Two of these rods keep an air cylinder's tool plate straight; we need 12,000 a year. All lengths run from the rod's plate end.

- It seats 2 mm deep in a 16 H7 hole in the plate and is held square by an M10 bolt that reaches 13.5 mm into it.
- It runs in two sealed 16 mm ball bushings, each 36 mm long with 2 mm between them. They span 15.4 to 89.4 mm with the plate in, and 90.9 to 164.9 mm with it out. The rod must reach through both throughout, and enters them from its free end at assembly.
- Side load is 138 N, acting 10 mm beyond the plate end.
- The cylinder may be 175 mm long from the plate's tool face, which lies 10 mm beyond the plate end. That allows the rod 165 mm of length.
- Speed is up to 500 mm/s, in factory air at −10 to 60 °C.

Bearing balls roll directly on this rod, so it is hardened shaft steel, ground, hard chromed and polished. It is ground 0.04 mm under 16 mm, because the chrome builds it up to size.

Its length is 165 mm: with the plate out, the rear bushing ends at 164.9 mm. Anything longer sticks out past the room allowed. The last 1 mm is lead-in, so with the plate fully out the rear bushing's end seal sits over the taper and may let in a little dust; the balls, further in, stay on the full diameter.

The load acts 119 mm from the front bushing's centre, so bending is 138 × 119 / 402 = 41 MPa, low for this steel.

The free end has a slim 1 mm lead-in that parts the bushing's seal and balls without damage. The other end is turned and tapped M10, 18 mm deep, which leaves 4.5 mm beyond the bolt's tip. That end face is ground square, since it sets the plate's angle when the bolt pulls it home.

The model, in CadQuery:

```python
"""Guide rod. Origin: the free end, whose lead-in parts the bushings' seals and balls; the tapped end, ground square, is at z = GUIDE_L."""

import math
import cadquery as cq

ROD = 16  # piston rod and guide rods
OVERALL = 175  # plate face to the guide rods' ends
EDGE, MOUTH = 0.5, 0.3  # lead-in chamfers; chamfers of small holes
M10 = (10, 1.5, 8.5)
POINT = 140  # carbide drills
SEAT_ANGLE = 30
PLATE_T = 12
GUIDE_SEAT = 2
GUIDE_D = ROD - 0.04
GUIDE_L = OVERALL - PLATE_T + GUIDE_SEAT
GUIDE_THREAD, GUIDE_DRILL = 18, 22
ROD_LEAD = 1


def tan(degrees):
    return math.tan(math.radians(degrees))


def revolved(points):
    """A solid from (radius, height) points, revolved about Z."""
    return cq.Workplane("XZ").polyline(points).close().revolve(360, (0, 0, 0), (0, 1, 0))


def tapped(thread, depth, drilled, point=POINT):
    """A tapped hole down from z = 0, with a chamfered mouth and the drill's point."""
    major, drill = thread[0] / 2, thread[2] / 2
    return revolved(
        [
            (0, 0),
            (major + MOUTH, 0),
            (major, -MOUTH),
            (major, -depth),
            (drill, -depth),
            (drill, -drilled),
            (0, -drilled - drill / tan(point / 2)),
        ]
    )


r = GUIDE_D / 2
rod = revolved(
    [
        (0, 0),
        (r - ROD_LEAD * tan(SEAT_ANGLE), 0),
        (r, ROD_LEAD),
        (r, GUIDE_L - EDGE),
        (r - EDGE, GUIDE_L),
        (0, GUIDE_L),
    ]
)
rod = rod.cut(tapped(M10, GUIDE_THREAD, GUIDE_DRILL).translate((0, 0, GUIDE_L)))

result = rod
```
